On each side of a delivery robot, a post stands just inside the curved wall of the base. A piece is needed between them, so that the wall can be screwed to the post. Distances are from the robot's axis, heights from the wall's screw.

- Post: flat outer face at 258, 60 mm wide. It has two upright T-slots, 15 mm each side of the middle, for M5 slot nuts.
- Wall: inner face at radius 274.5, with a 4.5 mm hole in the middle for an M4 screw. It slides up from below and is removed in service.
- A light hoop begins 13 mm above the screw.
- It carries a quarter of the 3.4 kg wall, times three for bumps: 25 N.
- 200 are needed a year.

The gap is flat on one side and round on the other, and screws enter from the outside for both neighbours. Milling that would take two set-ups for a lightly loaded piece, so I print it in PA12 powder, which needs no supports.

The outer face follows radius 274.1, 0.4 mm inside the wall. The block is 52 mm wide, to take both slots, and 24 mm high, which stays 1 mm below the hoop.

Two M5 cap screws go into the post's slots. Their counterbores leave 8.5 mm under the heads, so an M5 x 16 reaches 7.5 mm beyond the block, and the heads lie below the face where the wall slides. Between them a 5.6 mm blind hole, 9.5 mm deep, takes a heat-set M4 insert, as bare nylon threads wouldn't survive repeated removal. A 5 mm hole would be 0.6 mm too narrow for the usual M4 insert, 8 mm long: it would push up too much melted nylon, and the insert could sit askew, or proud of the face where the wall slides.

The model, in CadQuery:

```python
"""Wall block."""

import math

import cadquery as cq

WALL_R = 276
WALL_T = 1.5
POST_X = 243
PROFILE = (30, 60)
SLOT_Y = 15
POST_OUT = POST_X + PROFILE[0] / 2
BLOCK_GRIP, COUNTERBORE_D = 8.5, 10                                                   # under the heads of M5 x 16 slot screws
FIT = 0.4
CLEAR = {3: 3.4, 4: 4.5, 5: 5.5, 6: 6.6, 8: 9, 10: 11}
INSERT_L = {3: 6, 4: 8}
INSERT_HOLE_D = {3: 4, 4: 5.6}                                                        # for the usual heat-set inserts

outer_r = WALL_R
height = 24

face = outer_r - WALL_T - FIT
half_width = (PROFILE[1] - 8) / 2
edge_x = math.sqrt(face**2 - half_width**2)

block = (
    cq.Workplane("XY")
    .moveTo(POST_OUT, -half_width)
    .lineTo(edge_x, -half_width)
    .threePointArc((face, 0), (edge_x, half_width))
    .lineTo(POST_OUT, half_width)
    .close()
    .extrude(height / 2, both=True)
    .copyWorkplane(cq.Workplane("YZ", origin=(POST_OUT + 20, 0, 0)))
    .pushPoints([(SLOT_Y, 0), (-SLOT_Y, 0)])
    .cboreHole(CLEAR[5], COUNTERBORE_D, 20 - BLOCK_GRIP, 20)
    .copyWorkplane(cq.Workplane("YZ", origin=(face, 0, 0)))
    .hole(INSERT_HOLE_D[4], INSERT_L[4] + 1.5)
)

result = block
```
